Please design the floor of a machine base that also carries the electrics, so that a technician can lower them together. 400 a year.

Datum: the middle of its upper face; x right, y rearward. It closes against two side sills, which reach in to x = ±138 and have M4 threads at x = ±145, y = ±57 and ±170. The sills stop at y = -228; the front wall's inner face is at y = -248, the rear panel's at 248 and the side walls' at x = ±198, with a radius of 8 in the front corners. Feet, 40 across, stay in place at x = ±161, y = ±212.

On top:
- supply, 480 g, at (-75, 125): M3 from below, 77 x 117 apart; a screw may enter it by 2 at most
- three drivers, 280 g each, at x = 15, 60 and 105: M3 at y = 29 and 141
- circuit card at (-52, -95): six M3 standoffs, at x = 0 and ±71, y = ±46 from its middle
- valve: M3 at (37.5, -36) and (72.5, -36)
- earth stud at (-115, -15)

A 38 m³/h fan draws its air through this floor, in front of the card.

A flat 2 mm DC01 sheet, 304 x 492, laps each sill by 14, with the eight screw holes in the middle of the lap. Front and rear edges, by which it is held, are bent up into rims 14 high, which stiffen it across its width. They do nothing for its length: with about 1.5 kg of electrics the sheet sags some 1.5 mm between the rims, which does no harm, as the screws draw it flat against the sills. The rims are 268 wide and pass between the sills with 4 to spare at each side.

The feet stay on the base, so the sheet has 43 mm round cut-outs that clear them by 1.5. At the front, where the sills stop, two ears widen it to 392 to close the corners. They can't do it alone: each front foot's cut-out reaches y = -233.5, 5.5 past the sill's end, and opens the base there over a width of 29, on the right straight below the mains switch's terminals. The foot itself reaches y = -232, so no sheet that is lowered past it can cover this gap. The sills' designer is therefore asked to run both sills on by 8, to y = -236: they then cover the cut-outs with 2.5 to spare, and still end 12 short of the front wall. The ears begin at y = -226 and lie flat under the longer sills, so the sheet fits them as it is; with the shorter ones the gap stays open.

Air enters through 20 slots of 50 x 4. Their 3,900 mm² keeps the speed near 2.7 m/s at the fan's full flow.

Drivers and valve screw into clinch nuts, the card stands on pressed-in standoffs, and the supply is held from below, by M3 x 4 screws on 0.5 mm washers, which enter it by 1.5. The sheet is laser-cut, bent and powder-coated, but for a spot 12 across on top, round the pressed-in M4 earth stud: it is masked, since the stud's tag must lie on bare metal.

The model, in build123d:

```python
"""Tray. The bottom panel, which carries the electrics and the valve. Origin: the middle of its top."""

import math
from build123d import *

WIDTH = 400
SIDE = WIDTH / 2
SHELL = 2
RELIEF = 1  # how far the slits beside a rim run in past its bend
SILL = 62
FOOT_X = 161
FOOT_Y = 212
FOOT_ROOM = 43
TRAY_EARTH = (-115, -15)
TRAY_W, TRAY_L, TRAY_RIM = 304, 492, 14
TRAY_EARS = 392, 20  # reach into the front corners, where the walls have no sill
TRAY_SCREWS = [(s * 145, y) for s in (-1, 1) for y in (-170, -57, 57, 170)]
SUPPLY_AT = (-75, 125)
DRIVERS_X = {"y": 15, "x": 60, "z": 105}
DRIVERS_Y = 85
DRIVER_HOLES = 112
CARD_AT = (-52, -95)
CARD_HOLES = [(x, y) for x in (-71, 0, 71) for y in (-46, 46)]
VALVE_AT = (55, -45)
CLEAR = {3: 3.4, 4: 4.5, 5: 5.5, 8: 9}  # ISO 273, medium
CLINCH = {3: (4.2, 6.3, 1.5), 4: (5.4, 7.9, 2)}  # self-clinching nuts: hole, body, height
POWER_SUPPLY_ENCLOSED_HOLES = [[-58.5, -38.5], [-58.5, 38.5], [58.5, -38.5], [58.5, 38.5]]  # threaded holes in the base, x and y
SOLENOID_VALVE_HX = 17.5  # mounting holes, each side of the middle
SOLENOID_VALVE_HY = 9.0  # mounting holes, from the poppet's axis towards the outlets; negative towards the supply


def on(point, way=(0, 0, 1), x=None):
    """The place at a point whose z points the given way."""
    return Location(Plane(origin=point, z_dir=way, x_dir=x))


UP = (0, 0, 1)
HIGH = (Align.CENTER, Align.CENTER, Align.MAX)
CUT = Mode.SUBTRACT


def level(points, z):
    return [(x, y, z) for x, y in points]


def block(xs, ys, zs, mode=Mode.ADD):
    with Locations((sum(xs) / 2, sum(ys) / 2, sum(zs) / 2)):
        Box(abs(xs[1] - xs[0]), abs(ys[1] - ys[0]), abs(zs[1] - zs[0]), mode=mode)


def about(size):
    return -size / 2, size / 2


def holes(points, way, d, depth):
    """Plain holes from the face that looks the given way; none is tapped."""
    with Locations(*[on(p, way) for p in points]):
        Cylinder(d / 2, depth, align=HIGH, mode=CUT)


def flange(start, end, out, up, reach, t, r=None, angle=90):
    """A bend and the leg after it. It begins on the line from start to end on the sheet's inner face, which runs on toward out, and folds toward up."""
    r, a, along = r or t, math.radians(angle), Vector(end) - Vector(start)

    def at(radius, turn, on_by=0):
        return radius * math.sin(turn) + on_by * math.cos(turn), r - radius * math.cos(turn) + on_by * math.sin(turn)

    with BuildSketch(Plane(origin=start, x_dir=out, z_dir=Vector(out).cross(Vector(up)))) as section:
        with BuildLine():
            ThreePointArc(at(r, 0), at(r, a / 2), at(r, a))
            ThreePointArc(at(r + t, 0), at(r + t, a / 2), at(r + t, a))
            Line(at(r, 0), at(r + t, 0))
            Polyline(at(r, a), at(r, a, reach), at(r + t, a, reach), at(r + t, a))
        make_face()
    extrude(section.sketch, amount=along.length, dir=along.normalized())


SUPPLY_SCREWS = [(SUPPLY_AT[0] + b, SUPPLY_AT[1] + a) for a, b in POWER_SUPPLY_ENCLOSED_HOLES]
DRIVER_SCREWS = [(x, DRIVERS_Y + s * DRIVER_HOLES / 2) for x in DRIVERS_X.values() for s in (-1, 1)]
CARD_SCREWS = [(CARD_AT[0] + a, CARD_AT[1] + b) for a, b in CARD_HOLES]
VALVE_SCREWS = [(VALVE_AT[0] + s * SOLENOID_VALVE_HX, VALVE_AT[1] + SOLENOID_VALVE_HY) for s in (-1, 1)]

rim = SIDE - SILL - 4
with BuildPart() as part:
    with BuildSketch():
        Rectangle(TRAY_W, TRAY_L)
        with Locations((0, (TRAY_EARS[1] - TRAY_L) / 2)):
            RectangleRounded(*TRAY_EARS, 6)
        with GridLocations(2 * FOOT_X, 2 * FOOT_Y, 2, 2):  # it comes out past the feet
            Circle(FOOT_ROOM / 2, mode=CUT)
    extrude(amount=-SHELL)
    for s in (-1, 1):
        y = s * (TRAY_L / 2 - 2 * SHELL)
        block(about(2 * rim), (y, s * TRAY_L / 2), (-SHELL, 0), CUT)
        for x in (-rim - SHELL, rim):
            block((x, x + SHELL), (y - s * RELIEF, s * TRAY_L / 2), (-SHELL, 0), CUT)
        flange((-rim, y, 0), (rim, y, 0), (0, s, 0), UP, TRAY_RIM - 2 * SHELL, SHELL)
    with BuildSketch():  # air inlet
        with Locations((-20, -195)):
            with GridLocations(10, 0, 20, 1):
                SlotOverall(50, 4, rotation=90)
    extrude(amount=-SHELL, mode=CUT)
    for points, d in ((TRAY_SCREWS, CLEAR[4]), (SUPPLY_SCREWS, CLEAR[3]), (DRIVER_SCREWS + VALVE_SCREWS + CARD_SCREWS, CLINCH[3][0]), ([TRAY_EARTH], 4)):
        holes(level(points, 0), UP, d, SHELL)

result = part.part
```
